Two small radars ride on a tube that joins the front landing legs of a drone. One piece should carry both.

- Tube: 19.05 mm across, level from side to side, with M4 through-bolts 62 mm to each side of the middle. The bolts tip up 21.5° toward the front.
- Obstacle radar: 140 g, about 78 × 100 × 24 mm. It faces forward along the bolts' direction, on two M4 screws 64 mm apart, 20 mm below the tube's axis.
- Terrain radar: 95 g, 70 × 70 × 24 mm. It must look straight down when the drone stands level, and sits behind the other on two M4 screws 48 mm apart.
- Neither radar may have metal in front of it.
- Propeller vibration, spray and washing; 250 needed a year.

The two radars need two flat faces at a fixed angle, which is what one bend in a sheet gives. I use 4 mm 5052-H32, laser cut and bent once to an inside radius of 6 mm, then anodised. The alloy bends without cracking and stands up to spray.

The base lies on the front of the tube, square to the bolts, and so leans back by 21.5°. For a level shelf behind it, the sheet must turn through 90 + 21.5 = 111.5°. The obstacle radar screws on the front of the base and the terrain radar under the shelf, so both look away from the metal.

The base is 80 mm wide at the bend and spreads to 144 mm at the tube, to reach bolts 124 mm apart. The shelf is 80 × 74 mm, with its holes 58 mm out from the end of the bend. The radars weigh 235 g together, which even a 1.9 mm sheet would carry without ribs, but that is too soft for the propellers' vibration. At the middle of the terrain radar it would give about 0.09 mm per newton, and with some 0.11 kg moving there it would swing at √(1 / (0.00009 × 0.11)) / 2π = about 50 Hz. The propellers have two blades and turn at up to 2600 rpm, so they push at up to 87 Hz, and would meet those 50 Hz at 1500 rpm. A thickness of 4 mm makes the sheet 9 times as stiff, of which the wider bend takes back about a quarter, as it sets the radar 6 mm farther out. That leaves 0.013 mm per newton, and with some 0.13 kg moving the sheet swings at √(1 / (0.000013 × 0.13)) / 2π = about 120 Hz, well above those 87 Hz. The bracket weighs about 146 g, 81 g more than in 1.9 mm.

Through 4 mm of sheet, M4 × 8 screws would reach only 4 mm into the radars. I ask the drone's designer to fit M4 × 10 there, which reach 6 mm.

The outer corners are rounded by 5 mm, and so are the two inner corners of the base, 8 mm from the bend: if they were sharp, vibration would start cracks there.

The model, in CadQuery:

```python
"""Radar bracket, drawn with its base flat. The origin is on the obstacle radar's side of the base, in the middle of the line where the bend starts.
On the drone -x points up the base to the tube, and z back along the tube's bolts."""

import math
import cadquery as cq

BOTH = (1, -1)
CLEARANCE = {3: 3.4, 4: 4.5, 5: 5.5, 6: 6.6, 8: 8.4}


def sin(degrees):
    return math.sin(math.radians(degrees))


def cos(degrees):
    return math.cos(math.radians(degrees))


LEG_RAKE, LEG_SPLAY = 21, 13
LEG_UP = cq.Vector(-sin(LEG_RAKE), -cos(LEG_RAKE) * sin(LEG_SPLAY), cos(LEG_RAKE) * cos(LEG_SPLAY))
RADAR_BOLT_Y = 62
SHEET = 4  # stiff enough to swing faster than the propellers push
BEND_RADIUS = 6

RADAR_RAKE = math.degrees(math.atan2(-LEG_UP.x, LEG_UP.z))
RADAR_BRACE_X = -44  # from the start of the bend up the base to the tube's axis
FLANGE_ANGLE = 90 + RADAR_RAKE
FLANGE_WIDTH, FLANGE_HEIGHT = 80, 74
RADAR_BASE = [(0, -40), (0, 40), (-8, 40), (-30, 72), (-54, 72), (-54, -72), (-30, -72), (-8, -40)]  # sharp only where the bend starts
OBSTACLE_SCREWS, TERRAIN_SCREWS = [(-24, s * 32) for s in BOTH], [(s * 24, 58) for s in BOTH]
BRACE_BOLTS = [(RADAR_BRACE_X, s * RADAR_BOLT_Y) for s in BOTH]

# The outer face of the flange: x along its edge, y out from the end of the bend, z into the sheet.
OUTER_RADIUS = BEND_RADIUS + SHEET
RADAR_SHELF = cq.Plane(
    origin=(OUTER_RADIUS * sin(FLANGE_ANGLE), 0, OUTER_RADIUS * (1 - cos(FLANGE_ANGLE))),
    xDir=(0, -1, 0),
    normal=(-sin(FLANGE_ANGLE), 0, cos(FLANGE_ANGLE)),
)

base = (
    cq.Workplane("XY")
    .polyline(RADAR_BASE)
    .close()
    .extrude(SHEET)
    .edges("|Z")
    .edges("not >X")
    .fillet(5)
    .pushPoints(BRACE_BOLTS + OBSTACLE_SCREWS)
    .circle(CLEARANCE[4] / 2)
    .cutBlind(SHEET)
)

bend = (
    cq.Workplane("YZ")
    .center(0, SHEET / 2)
    .rect(FLANGE_WIDTH, SHEET)
    .revolve(FLANGE_ANGLE, (0, SHEET / 2 + BEND_RADIUS), (-1, SHEET / 2 + BEND_RADIUS))
)

flange = (
    cq.Workplane(RADAR_SHELF)
    .moveTo(0, FLANGE_HEIGHT / 2)
    .rect(FLANGE_WIDTH, FLANGE_HEIGHT)
    .extrude(SHEET)
    .edges(cq.selectors.ParallelDirSelector(RADAR_SHELF.zDir))
    .edges(">Z")
    .fillet(5)
    .pushPoints(TERRAIN_SCREWS)
    .circle(CLEARANCE[4] / 2)
    .cutBlind(SHEET)
)

result = base.union(bend).union(flange)
```
